A TV stand's left end panel holds up one end of its top and is seen from the room on its outer face. Measured up from its foot and forward from its rear edge, it meets a floor board 390 mm deep at 0 and the top at 603 mm, both with dowels at 53 and 300 mm forward, the top also with cam bolts and the floor with 4 mm screws at 85 and 268; a 3 mm back panel, slid in from above, is centred 10.5 mm forward, and a 15 x 82 mm rail-bearing board butts against the inner face at 326.5, flush with the top edge, its cam 25 and its dowel 57 mm down. Shelf pins, 5 mm thick, must fit in rows 54 and 310 mm forward at heights of 227.5, 291.5 and 355.5 mm; the panel carries about 300 N, and 20,000 are made a year.

With 300 N on a 15 x 390 mm foot, strength isn't the question; a clean outer face is. So every face hole is bored from the inside and stops short. In 15 mm melamine-faced MDF the cam bores are 12 mm deep and leave 3 mm, and the pin holes are 9.5 mm deep.

The top is drawn down by two cams, 24 mm below the edge, with dowels to line it up. At the foot, dowels and two screws from below do the job without more cams, into 2.8 mm pilots 25 mm deep.

The groove for the back is 3.6 mm wide and 6 deep. It runs the full height, since the panel comes in from above. Only the front edge is banded, with 1 mm PVC, so the blank is cut 389 mm deep.

CAD program (OpenSCAD, mm):

```openscad
// Left side. The origin is the middle of the banded board; x runs toward its inner face, y toward the rear and z up.

$fn = 96;

BOARD = 15; // every board is MDF that is bought with melamine faces
BAND_T = 1; // PVC band on the edges that are seen or touched; the boards' sizes include it
UPRIGHT_H = 603;
TOP_D = 400;
DEPTH = 390;
BACK_T = 3;
BACK_SETBACK = 12;
GROOVE_W = 3.6;
GROOVE_DEPTH = 6;
SLAB_T = 12;
TRIM_T = 6;
DOOR_SETBACK = 20;
DOOR_CLEAR = 5; // from the door's back to the dividers
RAIL_T = 3;
HOOK_GAP = 17; // between the hook's legs
SPACER_L = 30;
SPACER_SEAT = 4;
// the standard bore for a 15 mm cam and a 24 mm bolt
CAM_D = 15;
CAM_DEPTH = 12;
CAM_EDGE = 24;
BOLT_BORE = 8;
BOLT_PILOT = 5;
BOLT_DEPTH = 12;
DOWEL_D = 6;
DOWEL_L = 30;
DOWEL_IN_FACE = 9;
DOWEL_AIR = 1;
// system 32 shelf pin holes, from the dividers' front edge
PIN_D = 5;
PIN_DEPTH = 9.5;
PIN_STEP = 64;
PIN_EDGE = 37;
PIN_ROWS = 256;
CARCASS_SCREW = [4, 40];
CAM_Y = [-68, 115];
DOWEL_Y = [-100, 147];
HEADER_CAM_DROP = 25;
GRID = 32; // from a cam to its dowel
REAR = TOP_D / 2;
FRONT = REAR - DEPTH;
BACK_Y = REAR - BACK_SETBACK;
GROOVE_Y = BACK_Y + BACK_T / 2;
DOOR_Y = FRONT + DOOR_SETBACK;
DOOR_T = TRIM_T + SLAB_T;
DIVIDER_FRONT = DOOR_Y + DOOR_T + DOOR_CLEAR;
RAIL_Y = DOOR_Y + HOOK_GAP / 2;
HEADER_FRONT = RAIL_Y + RAIL_T / 2 + SPACER_L - SPACER_SEAT;
HEADER_Y = HEADER_FRONT + BOARD / 2;
PIN_Y = [for (k = [0, 1]) DIVIDER_FRONT + PIN_EDGE + k * PIN_ROWS];
PIN_Z = -(BOARD + PIN_D) / 2;
SIDE_Y = REAR - DEPTH / 2;
TOP = UPRIGHT_H / 2; // heights are from the middle of the board
HEADER_CAM_Z = TOP - HEADER_CAM_DROP;
DOWEL_IN_EDGE = DOWEL_L - DOWEL_IN_FACE + DOWEL_AIR;
EPS = 0.01;

// Holes in the board; they take the y values above, whose zero is 200 forward of the board's rear edge
module inner_face_hole(y, z, d, depth) {
    translate([BOARD / 2 - depth, y - SIDE_Y, z])
        rotate([0, 90, 0])
            cylinder(d = d, h = depth + EPS);
}

module top_edge_hole(y, d, depth) {
    translate([0, y - SIDE_Y, TOP - depth])
        cylinder(d = d, h = depth + EPS);
}

module foot_edge_hole(y, d, depth) {
    translate([0, y - SIDE_Y, -TOP - EPS])
        cylinder(d = d, h = depth + EPS);
}

module bottom_underside_hole(y, d, depth) {
    translate([0, y - SIDE_Y, -TOP - BOARD])
        cylinder(d = d, h = depth);
}

module groove() {
    translate([BOARD / 2, GROOVE_Y - SIDE_Y, 0])
        cube([2 * GROOVE_DEPTH, GROOVE_W, UPRIGHT_H + 2 * EPS], center = true);
}

module side() {
    difference() {
        translate([0, BAND_T / 2, 0])
            cube([BOARD, DEPTH - BAND_T, UPRIGHT_H], center = true);

        groove();

        // Holes in the board's edges, and the cams' bores in its face
        for (y = CAM_Y) {
            inner_face_hole(y, TOP - CAM_EDGE, CAM_D, CAM_DEPTH);
            top_edge_hole(y, BOLT_BORE, CAM_EDGE - CAM_D / 4);
        }
        for (y = DOWEL_Y) {
            top_edge_hole(y, DOWEL_D, DOWEL_IN_EDGE);
            foot_edge_hole(y, DOWEL_D, DOWEL_IN_EDGE);
        }

        // Blind holes in the board's face, for the header's cam bolt and dowel
        inner_face_hole(HEADER_Y, HEADER_CAM_Z, BOLT_PILOT, BOLT_DEPTH);
        inner_face_hole(HEADER_Y, HEADER_CAM_Z - GRID, DOWEL_D, DOWEL_IN_FACE + DOWEL_AIR);

        // Pilot holes for wood screws whose heads lie at the bottom's underside
        for (y = CAM_Y)
            bottom_underside_hole(y, 0.7 * CARCASS_SCREW[0], CARCASS_SCREW[1]);

        // Shelf pin holes
        for (k = [-1, 0, 1], y = PIN_Y)
            inner_face_hole(y, PIN_Z + k * PIN_STEP, PIN_D, PIN_DEPTH);
    }
}

side();
```
